This is the foot of an electric cylinder. It joins the cylinder to a cross pin, the datum; z runs up the leg, y along the pin.

- Cylinder: flat steel floor at z = 100 mm, with M10 threads at x = ±30, y = ±70. A round bearing housing of 83.94 mm reaches down to z = 72, and a turning nut and screw end to z = 54. These bearings need greasing from outside.
- Pin: 40 mm, through a shaft lying along x. The shaft is 60 mm across its flats and 76 mm high in the middle. It carries 58 mm thrust washers, 2 mm thick, and the leg leans up to 8° along it.
- Needle bearings of 50 mm outside diameter, 20 mm wide, from y = 32.5 to 52.5 on each side. Their caps have 3 mm spigots and four M6 on a 70 mm circle.
- Load: 77 kN push or pull.
- 24 a year.

Push and pull both pass here, and the bearing seats must line up, so I mill it from one S355 block. At this number a casting would still need every face machined.

The cheeks are 112 mm over their outer faces, which leaves 3.5 mm beyond each bearing for the cap's spigot. The throat is 64.5 mm wide: flats, two washers and 0.25 mm play a side. Each cheek is 23.75 mm thick and 96 mm wide. Beside the 49.97 mm bore, two of the cap's M6 holes take 162 mm² from each cheek, so half of 77 kN gives 38,500 / (46 × 23.75 − 162) = 41 MPa.

The throat's floor is at z = 46, 8 mm above the upright shaft, which gives room to lean. An 84 mm recess from above takes housing, nut and screw, and ends 2 mm below the screw.

A 14 mm flange, 164 mm long, carries the four M10 screws outside the cheeks; each holds about 19 kN in pull. Beside the cheeks that bends the flange at 38.5 kN × 14 mm / 3,136 mm³ = 172 MPa, the highest stress here. A flush nipple at z = 62 feeds the recess.

CAD program (build123d, mm):

```python
"""Clevis."""

import math
from build123d import *

SEAT_FIT = 0.03
LEAD_IN = 1  # chamfer on the bores
GREASE_NIPPLE_D = 6
FUNNEL_HEAD = 3
FUNNEL_SEAT = 11
FLATS = 60
NEEDLE_BEARING_OD = 50
NEEDLE_SEAT = NEEDLE_BEARING_OD - SEAT_FIT
WASHER_T = 2
WASHER_PLAY = 0.25
FORK_GAP, FORK_W = FLATS + 2 * (WASHER_T + WASHER_PLAY), 112
CAP_SCREW = 6
CAP_PCD = 70
CAP_THREAD = 11
CLEVIS_W, CLEVIS_THROAT, CLEVIS_THROAT_R, CLEVIS_H = 96, 46, 11, 100
CLEVIS_FLANGE, CLEVIS_FLANGE_T, CLEVIS_RECESS_H, CLEVIS_NIPPLE_Z = 164, 14, 48, 62
CLEVIS_SCREW, CLEVIS_SCREW_AT = 10, (30, 70)
HOUSING_D = 84
METRIC = {4: (0.7, 3.3, 4.5, 7, 4, 3), 5: (0.8, 4.2, 5.5, 8.5, 5, 4), 6: (1, 5, 6.6, 10, 6, 5), 8: (1.25, 6.8, 9, 13, 8, 6),
          10: (1.5, 8.5, 11, 16, 10, 8), 12: (1.75, 10.2, 13.5, 18, 12, 10), 16: (2, 14, 17.5, 24, 16, 14)}
HIGH = (Align.CENTER, Align.CENTER, Align.MAX)
SIDES = (1, -1)


def polar(r, angle):
    return r * math.cos(math.radians(angle)), r * math.sin(math.radians(angle))


def bolt_circle(pcd, count, start=0):
    return [polar(pcd / 2, start + 360 * k / count) for k in range(count)]


def corners(x, y):
    return [(x, y), (-x, y), (-x, -y), (x, -y)]


def at_height(points, z):
    return Locations(*[(x, y, z) for x, y in points])


def circles(part, d, z):
    """The round edges of this diameter about the z axis at this height."""
    return [e for e in part.edges().filter_by(GeomType.CIRCLE) if abs(2 * e.radius - d) < 1e-3 and (e.arc_center - Vector(0, 0, z)).length < 1e-3]


def tapped(d, depth):
    """Blind tapped holes, drilled three pitches deeper than their thread."""
    pitch, core = METRIC[d][:2]
    Cylinder(d / 2, depth, align=HIGH, mode=Mode.SUBTRACT)
    Cylinder(core / 2, depth + 3 * pitch, align=HIGH, mode=Mode.SUBTRACT)


def nipple_seat(depth=None):
    """Counterbore and thread of a flush nipple: tapped right through, or blind."""
    CounterBoreHole(GREASE_NIPPLE_D / 2, FUNNEL_SEAT / 2, FUNNEL_HEAD, depth)


def facing_y(y, z):
    """A place on the side of a piece, whose z points to +y."""
    return Pos(0, y, z) * Rot(-90, 0, 0)


CAP_HOLES = bolt_circle(CAP_PCD, 4)


def fork_eyes():
    """Seats of the needle bearings and threads of the caps, in both cheeks of a fork whose pin is the y axis."""
    with Locations(*[Rot(side * 90, 0, 0) * Pos(0, 0, FORK_W / 2) for side in SIDES]):
        Cylinder(NEEDLE_SEAT / 2, FORK_W / 2, align=HIGH, mode=Mode.SUBTRACT)
        Cone(NEEDLE_SEAT / 2, NEEDLE_SEAT / 2 + LEAD_IN, LEAD_IN, align=HIGH, mode=Mode.SUBTRACT)
        with Locations(*CAP_HOLES):
            tapped(CAP_SCREW, CAP_THREAD)


with BuildPart() as clevis:
    with BuildSketch(Plane.XZ):
        Circle(CLEVIS_W / 2)
        with Locations((0, CLEVIS_H / 2)):
            Rectangle(CLEVIS_W, CLEVIS_H)
    extrude(amount=FORK_W / 2, both=True)
    with Locations((0, 0, CLEVIS_H)):
        Box(CLEVIS_W, CLEVIS_FLANGE, CLEVIS_FLANGE_T, align=HIGH)
    with BuildSketch(Plane.YZ):
        with Locations((0, CLEVIS_THROAT - CLEVIS_H)):
            RectangleRounded(FORK_GAP, 2 * CLEVIS_H, CLEVIS_THROAT_R)
    extrude(amount=CLEVIS_W, both=True, mode=Mode.SUBTRACT)
    with Locations((0, 0, CLEVIS_H)):
        Cylinder(HOUSING_D / 2, CLEVIS_RECESS_H, align=HIGH, mode=Mode.SUBTRACT)
    chamfer(circles(clevis, HOUSING_D, CLEVIS_H), LEAD_IN)
    with at_height(corners(*CLEVIS_SCREW_AT), CLEVIS_H):
        Hole(METRIC[CLEVIS_SCREW][2] / 2, CLEVIS_FLANGE_T)
    with Locations(facing_y(FORK_W / 2, CLEVIS_NIPPLE_Z)):  # feeds the thrust bearings
        nipple_seat(FORK_W / 2)
    fork_eyes()

result = clevis.part
```
